On a 1,000 kg carrier, each castor stands beside the beam that loads it, not under its middle. This part joins them. From the castor's swivel axis, the beam, a 60 mm square steel section, lies 23 to 83 mm outboard and ends 49 mm along the vehicle. Its underside is 15 mm above the castor's top plate.

The castor plate is 135 mm across the vehicle by 110 mm along it, with M12 screws at 105 × 80. They reach 12 mm beyond the plate. A frame web stands 73.8 mm inboard of the axis and may come 3.6 mm nearer through tolerances; it must not be touched. The castor pushes up with as much as 4 kN. It swivels freely, and its wheels touch the ground 70 mm off the axis. Plan on 480 a year.

The gap between castor and beam is 15 mm, so a 15 mm plate of S355 fills it. It is laser-cut and welded under the beam.

It measures 150 × 110. Inboard it ends with the castor's plate, 67.5 mm from the axis, which keeps 6.3 mm from the web, or 2.7 mm at worst. Outboard it reaches 82.5 mm, across almost the whole width of the beam, so both of the beam's lower edges can be welded. Along the vehicle it stands 6 mm past the beam's end, which gives a land for the end weld.

With the wheels swung inboard, the load acts 70 + 23 = 93 mm from the beam's near face: 4 kN × 93 mm = 372 Nm. Across 110 × 15 mm that is about 90 N/mm², well within what S355 carries. The thickness also gives the M12 screws a full 12 mm of thread.

The four holes are drilled and tapped right through before welding. Afterwards the beam covers the outer two, 52.5 mm from the axis, and a tap could no longer run out. The heat moves the pattern by only tenths of a millimetre, and the castor plate's 13.5 mm holes leave the M12 screws 0.75 mm all round. After welding, a tap run in from below cleans the threads.

CAD program (FreeCAD, mm):

```python
"""Castor pad. The origin is the castor's axis; toward +X it reaches under the beam."""

import FreeCAD as App
import Part
from FreeCAD import Vector

CASTOR_PLATE, CASTOR_BOLTS, PAD_W, PAD_T = (135, 110, 8), (105, 80), 150, 15


def grid(dx, dy, x=0, y=0):
    return [(x + i * dx / 2, y + j * dy / 2) for i in (-1, 1) for j in (-1, 1)]


def tapped(m, points, z):
    """Threaded holes from the face at z through to z = 0. Threads are plain, at their major diameter."""
    return [Part.makeCylinder(m / 2, z + 2, Vector(x, y, -1)) for x, y in points]


PAD_HOLES = tapped(12, grid(*CASTOR_BOLTS), PAD_T)

pad = Part.makeBox(PAD_W, CASTOR_PLATE[1], PAD_T, Vector(-CASTOR_PLATE[0] / 2, -CASTOR_PLATE[1] / 2, 0))
pad = pad.makeFillet(8, [e for e in pad.Edges if abs(e.CenterOfMass.z - PAD_T / 2) < 1e-4])

result = pad.cut(PAD_HOLES)
Part.show(result)
```
